The crank knob of a fishing reel is a hollow grip in two halves, closed round a metal neck. This is the rear half. Datum: the neck's axis and the shoulder where the grip starts, height 0 outward; X along the grip.
- Neck: 9.5 mm from 0 to 10.2 mm, then 11.2 mm up to 32.2 mm. A cross hole of 2.5 mm at height 2.2 faces this half. Inside the neck, a 5.8 mm spindle turns there.
- Above the neck, a round soft cap, 10.1 mm across, comes out through the grip.
- Front half: same outline at the seam, from X -18 to 57 and 42 mm high. It has two pins, 1.7 mm across and 2.5 mm long, at X -12, height 23.2 and X 40, height 28.2, and a tongue 1.0 mm wide and high, 0.9 mm under the skin.
- The grip must not turn on the neck.
- A hand pushes with 127 N at height 24.
- Wet, salty, sunny. 6,000 a year.

A solid half would be heavy and would sink as it cools, so I mould a shell with 2 mm walls in PA6 with 30 % glass. It is 13 mm deep at its fullest, to fill the palm.

Two ribs, 1.6 mm thick, carry the push from the skin to the neck. One stands at height 24, right under the hand, the other at 10. The seat follows the neck's step, so the grip is held lengthwise between the two shoulders. A 2.3 mm peg enters the cross hole and stops it from turning; it ends 0.6 mm short of the spindle.

At the seam, a rebate starts 1.1 mm under the skin, where the front half's tongue starts at 0.9 mm. This 0.2 mm of overlap melts in ultrasonic welding and makes a shear joint. The rebate is 1.2 mm deep, so the tongue doesn't bottom. Two 3.6 mm bosses with 1.8 mm sockets line the halves up.

Ribs, bosses and skin have draft toward the seam.

The part in CadQuery (millimetres):

```python
"""Knob back, the half toward -Y. Z runs outward along the neck's axis; the brief's height 0 is at Z = 77.8 (KNOB_Z)."""

from math import cos, pi, radians, sin, tan
import cadquery as cq

KNOB_Z, NECK_R, STEM_R = 77.8, 5.6, 4.75
WAIST_END, GRIP_BEARING, NECK_END, RIB_T = 88, 100, 110, 1.6
KEY_Z = KNOB_Z + 2.2
KEY_PEG = 2.3
RIBS = (WAIST_END - 0.3, GRIP_BEARING + 2)
NECK_OUT = [(STEM_R, KNOB_Z), (STEM_R, WAIST_END), (NECK_R, WAIST_END), (NECK_R, NECK_END)]
PLUG_OUT = [(5.05, NECK_END), (4.95, NECK_END + 9)]
KNOB_ROWS = [((-NECK_R, KNOB_Z), (NECK_R, KNOB_Z), NECK_R), ((-6.7, 82), (6.3, 81.3), 6.3), ((-10.5, 86), (8.2, 83.7), 7.8), ((-15.8, 89.9), (10.6, 85), 9.4),
             ((-18.1, 95.3), (13, 85.7), 10.8), ((-18.3, 102), (15.3, 86.1), 11.9), ((-12.4, 108.8), (17.8, 86.5), 12.7), ((-2, 114.5), (20.8, 87), 13.2),
             ((9.5, 118), (25, 87.9), 13.2), ((22, 119.7), (30.5, 89.4), 12.8), ((34.5, 119.3), (37.5, 91.6), 11.8), ((46, 117.2), (46, 94.6), 9.8),
             ((53.3, 114.4), (52.3, 97.8), 7.4), ((56.4, 112), (55.4, 101), 5), ((57.2, 109.2), (56.7, 104.5), 2.2)]
KNOB_WALL = 2
KNOB_PINS = [(-12, 101), (40, 106)]
KNOB_BOSS = 3.6
KNOB_SOCKET = (1.8, 6)
REBATE = (1.1, 2.3, 1.2)

CURVES = [
    cq.Edge.makeSpline(
        [cq.Vector(row[i][0], row[2], row[i][1]) for row in KNOB_ROWS],
        parameters=list(range(len(KNOB_ROWS))),
    )
    for i in (0, 1)
]


def rails(u, wall):
    """The outer and inner point of the section at u, a wall inside the skin, and the skin's half thickness there."""
    at = u * (len(KNOB_ROWS) - 1)
    ends = [c.positionAt(at, mode="parameter") for c in CURVES]
    ways = [c.tangentAt(at, mode="parameter") for c in CURVES]
    a, b = (
        cq.Vector(p.x, 0, p.z) + cq.Vector(t.z, 0, -t.x).normalized() * (wall * side)
        for p, t, side in zip(ends, ways, (1, -1))
    )
    return a, b, ends[0].y


def flowing(wall=0.0, span=(0, 1)):
    """A loft through half ovals that stand on the XZ plane and lean in from it for draft.
    With a wall, the room inside that half."""
    turns, lean, sink, wires = [pi * k / 8 for k in range(9)], 0.03, 0.3 * bool(wall), []
    for k in range(22):
        a, b, thickness = rails(span[0] + (span[1] - span[0]) * k / 21, wall)
        half, depth = (b - a) * 0.5, thickness - wall + sink
        oval = [
            a + half * (1 + cos(t) * (1 - lean * sin(t))) + cq.Vector(0, depth * round(sin(t), 9) - sink, 0)
            for t in turns
        ]
        tangents = [cq.Vector(0, way * depth, 0) - half * lean for way in (1, -1)]
        wires.append(cq.Wire.assembleEdges([
            cq.Edge.makeSpline(oval, tangents=tangents, parameters=turns, scale=False),
            cq.Edge.makeLine(oval[-1], oval[0]),
        ]))
    return cq.Workplane(obj=cq.Solid.makeLoft(wires))


def knob_room(post):
    """The hollow of the grip's +Y half round its ribs and posts."""
    room = flowing(wall=KNOB_WALL, span=(0.1, 0.91))
    spread = 2 * 15 * tan(radians(0.6))
    for z in RIBS:
        rib = (
            cq.Workplane(cq.Plane((0, -1, z), (1, 0, 0), (0, 1, 0)))
            .rect(15, RIB_T)
            .workplane(offset=15)
            .rect(15 + spread, RIB_T + spread)
            .loft()
        )
        room = room.cut(rib)
    for x, z in KNOB_PINS:
        room = room.cut(cq.Workplane(obj=cq.Solid.makeCone(
            post / 2, post / 2 + 0.15, 15, cq.Vector(x, -1, z), cq.Vector(0, 1, 0))))
    return room


def knob_seat():
    """The seat of neck and cap round the key's peg."""
    outside = [(-r - 0.02, z) for r, z in NECK_OUT + PLUG_OUT]
    peg = cq.Workplane(cq.Plane((0, STEM_R - 1.2, KEY_Z), (1, 0, 0), (0, 1, 0))).circle(KEY_PEG / 2).extrude(2)
    return (
        cq.Workplane("YZ")
        .polyline(outside + [(0, outside[-1][1]), (0, outside[0][1])])
        .close()
        .revolve(360, (0, 0, 0), (0, 1, 0))
        .cut(peg)
    )


def knob_shell(post):
    return flowing().cut(knob_room(post)).cut(knob_seat())


def knob_joint(pins, tongue):
    """What is cut into the seam toward -Y: two sockets, and a rebate along the wall, broken at the cap."""
    (d, length), (*depths, height) = pins, tongue
    solids = [
        cq.Workplane(obj=cq.Solid.makeCone(
            d / 2, d / 2 - 0.01 * length, length, cq.Vector(x, 0, z), cq.Vector(0, -1, 0)))
        for x, z in KNOB_PINS
    ]
    for rail, start, end in ((0, 0.12, 0.44), (0, 0.57, 0.89), (1, 0.14, 0.89)):
        steps = [start + (end - start) * k / 24 for k in range(25)]
        a, b = ([(p.x, p.z) for p in (rails(u, depth)[rail] for u in steps)] for depth in depths)
        solids.append(
            cq.Workplane("XZ")
            .spline(a)
            .lineTo(*b[-1])
            .spline(b[-2::-1], includeCurrent=True)
            .close()
            .extrude(height)
        )
    return solids


half = knob_shell(KNOB_BOSS).mirror("XZ")
for solid in knob_joint(KNOB_SOCKET, REBATE):
    half = half.cut(solid)

result = half
```
